A lift truck's hooks raise a circuit breaker of 300 kg at most straight up by two lugs, so each bears 300 × 9.81 / 2 = 1.47 kN; 800 are needed a year. Each lug lies against the rear face of an upright 3 mm bulkhead, where two M10 bolts hold it 820 and 860 mm above the rails. The roof in front of it ends at 887 mm and the front cover at 893 mm, and since the lugs stay on in service, they have to pass into an indoor cell 1100 mm high.

The hook has to reach the eye above the roof and cover, while the bolts sit below them. A flat plate 178 mm long spans both, so it needs no bend. It is laser cut from 6 mm S235 and painted.

The 32 mm eye is centred at 936 mm. Its lower edge then stands 27 mm above the cover, and the lug's top at 978 mm leaves 122 mm under the cell's ceiling.

The plate is 76 mm wide. Beside the eye, its narrowest section, 1472 / ((76 − 32) × 6) gives 5.6 MPa, and 26 mm of steel remain above the hook. The two 11 mm bolt holes lie one above the other on the eye's centre line, so an upright pull doesn't twist the lug on the bulkhead. The upper corners are rounded to 25 mm.

CAD program (OpenSCAD, mm):

```openscad
// Lifting lug. The origin is the middle of its top edge, 978 above the rails,
// on the bulkhead's rear face; y points to the rear and z up.

$fn = 96;

CLEAR = 11;  // clearance hole for M10
LUG_TOP = 978;
LUG_W = 76;
LUG_T = 6;
LUG_BOLTS = [820, 860];
LUG_EYE = 32;
LUG_EYE_DROP = 42;
LUG_CORNER = 25;
LUG_FOOT = 800;
FOOT_CORNER = 3;

half = LUG_W / 2;
foot = LUG_FOOT - LUG_TOP;

module outline() {
    hull()
        for (side = [-1, 1]) {
            translate([side * (half - FOOT_CORNER), foot + FOOT_CORNER])
                circle(r = FOOT_CORNER);
            translate([side * (half - LUG_CORNER), -LUG_CORNER])
                circle(r = LUG_CORNER);
        }
}

translate([0, LUG_T, 0])
    rotate([90, 0, 0])
        linear_extrude(height = LUG_T)
            difference() {
                outline();
                translate([0, -LUG_EYE_DROP])
                    circle(d = LUG_EYE);
                for (z = LUG_BOLTS)
                    translate([0, z - LUG_TOP])
                        circle(d = CLEAR);
            }
```
